This plate carries a 50 kg robot arm on the front of a test stand. All positions are from the arm's axis, on the plate's rear face.

- Two upright 90 mm slotted posts touch the rear face, centred 315 mm to each side, their tops 13 mm above the axis. M6 slot nuts can sit 328 and 346.5 mm out.
- A saddle behind has a flat top 108 mm above the axis, with M8 threads at ±105 and ±315 mm, 155 and 255 mm back.
- The arm's docking ring sits in front, held by six M8 screws from behind: radius 92 mm, 26° to each side of 90°, 210° and 330°.
- Its contact board needs M3 threads at radius 27 mm in those three directions, and a 38 mm opening centred 13 mm below the axis.
- Test gear is screwed on beside the ring with M8.
- Tilting moment: 550 N m steady, 880 N m in a brake stop.
- Ten a year.

Screws into the posts alone would be a poor hold. Two rows 40 mm apart would share 880 / 0.04 = 22 kN, or 5.5 kN a nut. So I bend the top of the plate back onto the saddle. From there to the ears on the posts is about 0.2 m, and the pull falls to 4.4 kN over eight screws.

The bend picks the material: 5052-H32 takes an inside radius of 16 mm at 10 mm thickness, laid across the grain. The blank is laser cut, bent and drilled.

Thickness follows from the moment. Counting every hole near the axis as if on one line, 504 mm of the 614 mm width is left, and 880 N m gives 105 MPa, well under the sheet's yield.

The ears widen the plate to 720 mm only where the M6 screws need it. The shelf is 690 mm wide over the saddle. Eighteen M8 threads on a 57.5 mm grid flank the ring for test gear.

CAD program (FreeCAD, mm):

```python
"""Base plate. y points up, and the arm's axis lies at x = 0, y = 1112; the rear face is z = 0, and the front looks toward +z."""

import math
import FreeCAD as App
import Part
from FreeCAD import Vector

CLEAR = {2: 2.4, 2.5: 2.9, 3: 3.4, 4: 4.5, 5: 5.5, 6: 6.6, 8: 9}
FACETS = (60, 180, 300)
NOSE_SCREW_R = 92
NOSE_SCREW_AT = 26
CONTACT_SCREW_R = 27
PROFILE = 90
GROOVES = (-31.5, -13, 13, 31.5)
STAND_W = 720
BASE_X, BASE_Z, BASE_T, BEND_R = 0, 1112, 10, 16  # the bends lie across the plate's grain
BASE_W, BASE_FROM, BASE_TO, EAR_FROM, EAR_TO, EAR_SCREWS_Z, GRID = 614, 1005, 1230, 976, 1060, (998, 1038), 57.5
BASE_NOTCH_W, BASE_NOTCH_H = 206, 11
SADDLE_Y = 205
SADDLE_W = 150
SADDLE_PITCH = 50
SHELF_W, SHELF_SCREWS_X = 690, (105, 315)  # the base plate's top is bent back and screwed to the saddle
SUPPLY_HOLE = 38
SUPPLY_HOLE_X = 13


def polar(r, angle):
    return r * math.cos(math.radians(angle)), r * math.sin(math.radians(angle))


def at(x, y, z=0):
    return App.Placement(Vector(x, y, z), App.Rotation())


def around(r, angles):
    """Places on a circle, looking up."""
    return [at(*polar(r, a)) for a in angles]


def along_y(x, y, z):
    return App.Placement(Vector(x, y, z), App.Rotation(Vector(1, 0, 0), -90))


NOSE_SCREWS = [a + s * NOSE_SCREW_AT for a in FACETS for s in (-1, 1)]
POST_X = (STAND_W - PROFILE) / 2
EAR_SCREWS = [(s * (POST_X + groove), z) for s in (-1, 1) for groove in GROOVES[2:] for z in EAR_SCREWS_Z]
SHELF_SCREWS = [(s * x, t * SADDLE_PITCH) for s in (-1, 1) for x in SHELF_SCREWS_X for t in (-1, 1)]


def drill(shape, places, d, depth):
    """Holes that go down from each place."""
    hole = Part.makeCylinder(d / 2, depth, Vector(0, 0, -depth))
    return shape.cut([hole.transformed(p.toMatrix()) for p in places])


def fixture_holes(shape, seat, thick):
    shape = drill(shape, [seat * p for p in around(NOSE_SCREW_R, NOSE_SCREWS)], CLEAR[8], thick)
    shape = drill(shape, [seat * p for p in around(CONTACT_SCREW_R, FACETS)], 3, thick)
    return drill(shape, [seat * at(SUPPLY_HOLE_X, 0)], SUPPLY_HOLE, thick)


BASE_GRID = [(s * (i + 2.5) * GRID, BASE_Z + j * GRID) for s in (-1, 1) for i in range(3) for j in (-1, 0, 1)]


def mirrored(half, thick):
    """A plate from the corners on its +x side; all but those of its first edge are rounded."""
    points = [Vector(x, y, 0) for x, y in half] + [Vector(-x, y, 0) for x, y in half[::-1]]
    blank = Part.Face(Part.makePolygon(points + points[:1])).extrude(Vector(0, 0, thick))
    corners = [e for e in blank.Edges
               if e.BoundBox.ZLength > thick / 2 and abs(e.CenterOfMass.y - half[0][1]) > 1]
    return blank.makeFillet(6, corners)


BEND_FROM = BASE_TO - BASE_T - BEND_R


def base_front():
    return mirrored([(BASE_W / 2, BEND_FROM), (BASE_W / 2, EAR_TO), (STAND_W / 2, EAR_TO), (STAND_W / 2, EAR_FROM), (STAND_W / 2 - 66, EAR_FROM), (STAND_W / 2 - 66, BASE_FROM),
                     (BASE_NOTCH_W / 2, BASE_FROM), (BASE_NOTCH_W / 2 - BASE_NOTCH_H, BASE_FROM + BASE_NOTCH_H)], BASE_T)


def base_bend():
    corner, axis = Vector(-BASE_W / 2, BEND_FROM, -BEND_R), Vector(1, 0, 0)
    outer = Part.makeCylinder(BEND_R + BASE_T, BASE_W, corner, axis)
    inner = Part.makeCylinder(BEND_R, BASE_W, corner, axis)
    quarter = Part.makeBox(BASE_W, BEND_R + BASE_T, BEND_R + BASE_T, corner)
    return quarter.common(outer).cut(inner)


def base_shelf():
    near, far = SADDLE_Y - SADDLE_W / 2, SADDLE_Y + SADDLE_W / 2
    shelf = mirrored([(BASE_W / 2, BEND_R), (BASE_W / 2, near), (SHELF_W / 2, near), (SHELF_W / 2, far)], BASE_T)
    return shelf.transformed(along_y(0, BASE_TO - BASE_T, 0).toMatrix())


plate = base_front().multiFuse([base_bend(), base_shelf()]).removeSplitter()
plate = drill(plate, [along_y(x, BASE_TO, -SADDLE_Y - y) for x, y in SHELF_SCREWS], CLEAR[8], BASE_T)
plate = drill(plate, [at(x, z, BASE_T) for x, z in EAR_SCREWS], CLEAR[6], BASE_T)
plate = drill(plate, [at(x, z, BASE_T) for x, z in BASE_GRID], 8, BASE_T)  # M8 grid
seat = App.Placement(Vector(BASE_X, BASE_Z, BASE_T), App.Rotation(Vector(0, 0, 1), -90))
plate = fixture_holes(plate, seat, BASE_T)

result = plate.removeSplitter()
Part.show(result)
```
